- Keeps three breaker poles in step and passes on a hand trip.
- Datum: mid-length, on the axis. All hubs have 16 mm bores and 5 mm cross pins.
- Forks at 0 and ±210 mm, each with pins at ±9 mm from its middle.
- Trip lever at −75 mm, pins at ±5 mm, turned 12.4° from the fork pins.
- Levers at ±125 mm, pins turned 97°; another at +60 mm, turned 1.2°.
- Bearings, 16 mm bore: two with outer faces at ±108.5 mm, two ending at ±253 mm.
- The shaft is pushed in from one side through all hubs and the inner bearings, and must then be held endwise. The outer bearings go on last.
- Load: 200 N m at the trip lever, shared equally by the forks. Swing 12.4°.
- 1,200 a year.

Threading it in from the side rules out shoulders, so this is a plain bar of one diameter, ground to 15.95 mm over its 504 mm. Two clips in 12 mm grooves, 0.4 mm outside the inner bearings, hold it endwise.

Two thirds of the trip torque, 133 N m, pass from the trip lever toward the middle and right forks. A 5 mm cross hole cuts the torsional section there from 797 to about 585 mm³, which gives 228 MPa. Plain carbon steel would leave little margin, so I use 42CrMo4 bar, bought hardened and tempered. At the clip grooves one third of the torque gives 197 MPa.

The eleven cross holes are drilled in a jig, because their angles set the timing between poles, trip lever and flag. The ends have 1 mm chamfers, which help the shaft through the bores.

CAD program (OpenSCAD, mm):

```openscad
// Synchronising shaft.

$fn = 96;

PITCH = 210;
POLES = [-PITCH, 0, PITCH];
GAP = 8;     // contact gap
WIPE = 3.5;  // overtravel, set afresh when wear and creep have left 3 (a warm pole has 1 less)
STROKE = GAP + WIPE;
SHEET = 3;
DECK_T = 4;
DECK_Z = 95;
UNDER_DECK = DECK_Z - DECK_T;
PARTITION_X = 105;
PARTITION_OUT = PARTITION_X + SHEET / 2;
BRIDGE_T = 5;
YOKE_H = 30;
ARMATURE_H = 26;
YOKE_TOP = UNDER_DECK - BRIDGE_T;
YOKE_Z = YOKE_TOP - YOKE_H;
ARMATURE_Z = YOKE_Z - STROKE - ARMATURE_H;
NOSE_H = 8;
FORK_PLAY = 1;
COLLAR_GROOVE = NOSE_H + FORK_PLAY;
SHAFT_Z = 33;
SHAFT_D = 16;
SHAFT_X = 252;
SHAFT_PLAY = 0.05;
SHAFT_CHAMFER = 1;
BUSH_FLANGE_T = 2;
CLIP_X = PARTITION_OUT + BUSH_FLANGE_T + 0.4;
CLIP_GROOVE = 12;
CLIP_T = 1.3;
HUB_D = 24;
FORK_ARM = 55;
LEVER_PIN = 5;
FORK_PINS = [-9, 9];
NOSE_DROP = SHAFT_Z - (ARMATURE_Z - COLLAR_GROOVE / 2);
SWING = asin(NOSE_DROP / FORK_ARM) - asin((NOSE_DROP - STROKE) / FORK_ARM);
DAMPER_X = 125;
DAMPER_RISE = 97;
FLAG_X = 60;
FLAG_TILT = 5;
FLAG_RISE = SWING / 2 - FLAG_TILT;
TRIP_X = -75;
TRIP_PINS = [-5, 5];

LEVERS = [[-DAMPER_X, DAMPER_RISE], [DAMPER_X, DAMPER_RISE], [FLAG_X, FLAG_RISE]];  // place along the shaft, and angle
SHAFT_PINS = concat(
    [for (x = POLES, u = FORK_PINS) [x + u, 0]],
    [for (u = TRIP_PINS) [TRIP_X + u, SWING]],
    LEVERS
);

// Half section: radius along x, length along y.
module shaft_profile() {
    r = (SHAFT_D - SHAFT_PLAY) / 2;
    difference() {
        polygon([
            [0, -SHAFT_X],
            [r - SHAFT_CHAMFER, -SHAFT_X],
            [r, -SHAFT_X + SHAFT_CHAMFER],
            [r, SHAFT_X - SHAFT_CHAMFER],
            [r - SHAFT_CHAMFER, SHAFT_X],
            [0, SHAFT_X]
        ]);
        for (s = [0, 1])
            mirror([0, s])
                translate([CLIP_GROOVE / 2, CLIP_X])
                    square([SHAFT_D - CLIP_GROOVE / 2, CLIP_T + 0.05]);
    }
}

module shaft() {
    difference() {
        rotate([0, 90, 0])
            rotate_extrude()
                shaft_profile();
        for (pin = SHAFT_PINS)
            translate([pin[0], 0, 0])
                rotate([pin[1], 0, 0])
                    cylinder(d = LEVER_PIN, h = HUB_D, center = true);
    }
}

shaft();
```
